One cross bolt hangs a microscope's ring arm on its focus slide, and its head is in plain view. It passes through two aluminium cheeks whose outer faces are 58 mm apart, each 7.4 mm thick with an 8.1 mm reamed hole, and a lug between them with the same hole. Beyond the far cheek come a 1.6 mm washer and an M8 cap nut threaded 9.6 mm deep. The near cheek has a flat 17 mm across for the head, and only the nut should need a spanner. The bolt carries about 65 N across its axis, and the stand is wiped with alcohol. 5,000 a year.

Strength is no issue: 65 N on two sections of 50 mm² is under 1 MPa. The bolt has to locate the arm, look clean and stay still while the nut is tightened.

It is headed cold from C10C wire, the thread is rolled, and it is chromed. The shank is a plain 8 mm for a close fit in the reamed holes. The head is a smooth dome, 16 mm across and 5 mm high, inside the 17 mm flat. Twice the shank is an easy upset for this steel.

A smooth head gives no hold for a tool, so the first 5 mm under it are knurled to 8.2 mm. They bite into the 8.1 mm hole of the near cheek and keep the bolt from turning.

The length is 67.5 mm. Cheeks and washer take 59.6 mm, so 7.9 mm enters the cap nut and stops short of its bottom. The thread is only 13 mm long, which leaves plain shank through the lug and part of the far cheek.

The part in CadQuery (millimetres):

```python
"""Arm bolt."""

import cadquery as cq

KNURL_D, KNURL_L = 8.2, 5  # the neck of the arm bolt
BOLT_D = 8
BOLT_L = 67.5
BOLT_HEAD_D = 16
BOLT_HEAD_H = 5
BOLT_RIM = 2.5

r = BOLT_D / 2
bolt = (
    cq.Workplane("XZ")
    .polyline([
        (0, -BOLT_L),
        (r - 0.9, -BOLT_L),
        (r, 0.9 - BOLT_L),
        (r, -KNURL_L - 1),
        (KNURL_D / 2, -KNURL_L),
        (KNURL_D / 2, 0),
        (BOLT_HEAD_D / 2, 0),
        (BOLT_HEAD_D / 2, BOLT_RIM),
    ])
    .ellipseArc(BOLT_HEAD_D / 2, BOLT_HEAD_H - BOLT_RIM, 0, 90, sense=1)
    .close()
    .revolve(360, (0, 0, 0), (0, 1, 0))
)

result = bolt
```
